We need the head of a small walking robot: a smooth, see-through tinted shell that the customer looks at first. It sits above a body 52 mm wide and should overhang it on both sides.

It is fixed only to a polycarbonate bracket inside the crown. In front, the solar panel tilts up until its top edge meets the shell, about 5 mm above the rim. The bracket's top is 10 mm long fore and aft and 32 mm across, and follows a sphere of 37.4 mm radius. It must sit square in the shell without a jig, and the joint must leave no mark on the outer surface.

Children will lift the robot by its head, so the joint carries 2 N. The head's weight lies behind the landing heel and helps to tip the robot, so keep the shell to 10 g. Dry use, in sun. 30,000 a year.

The bracket is polycarbonate and the shell must be clear, so the shell is polycarbonate too and solvent cement joins them. Plain polycarbonate yellows in sun, so order a UV-stabilised grade. Over 320 mm² of contact, 2 N is negligible.

The inside follows the bracket's 37.4 mm radius and the outside is 38.5 mm, which leaves a 1.1 mm wall. A cap 27.5 mm high is about 74 mm across and weighs about 6,430 mm² x 1.1 mm x 1.2 mg/mm³ = 8.5 g.

A cap lower than a half sphere has natural draft, so it is injection moulded in a plain two-part mould, parted and gated at the rim. A straight band 1.5 mm high runs round that rim.

Ribs in the crown would show as sink marks. The bracket is located by a bead only 0.4 mm high and 1 mm wide instead, which frames it with 0.1 mm of play all round.

CAD program (build123d, mm):

```python
"""Dome."""

import math
from build123d import *

DRAFT = 0.5  # degrees; the band round the rim has twice this
EAR_Y = 18
EAR_T = 2
SLOT_PLAY = 0.1
DOME_R, DOME_H = 38.5, 27.5  # a cap of a sphere
DOME_T = 1.1  # thin, since weight behind the landing heel tips the walker
DOME_D = 2 * math.sqrt(DOME_H * (2 * DOME_R - DOME_H))
DOME_LIP, DOME_LIP_H = 0.2, 1.5
BEAD_W, BEAD_H = 1, 0.4  # a low frame in the crown that locates the bracket and leaves no sink mark
BRACKET_W = 10
BRACKET_Y = EAR_Y - EAR_T


def dome_cap(inset, lip=0):
    """The dome's outer body, or with an inset the room inside it."""
    with BuildPart(mode=Mode.PRIVATE) as cap:
        with BuildSketch(Plane.XZ):
            with Locations((0, DOME_H - DOME_R)):
                Circle(DOME_R - inset)
            if lip:
                Trapezoid(DOME_D + 2 * lip, DOME_LIP_H, 90 - 2 * DRAFT, align=(Align.CENTER, Align.MIN))
            Rectangle(DOME_D, DOME_D, align=Align.MIN, mode=Mode.INTERSECT)
        revolve(axis=Axis.Z)
    return cap.part


with BuildPart() as dome:
    add(dome_cap(0, DOME_LIP))
    add(dome_cap(DOME_T), mode=Mode.SUBTRACT)
    with BuildPart() as bead:
        with BuildSketch():
            RectangleRounded(BRACKET_W + 2 * (SLOT_PLAY + BEAD_W), 2 * (BRACKET_Y + SLOT_PLAY + BEAD_W), BEAD_W)
            Rectangle(BRACKET_W + 2 * SLOT_PLAY, 2 * (BRACKET_Y + SLOT_PLAY), mode=Mode.SUBTRACT)
        extrude(amount=DOME_H)
        add(dome_cap(DOME_T / 2), mode=Mode.INTERSECT)
        add(dome_cap(DOME_T + BEAD_H), mode=Mode.SUBTRACT)

result = dome.part
```
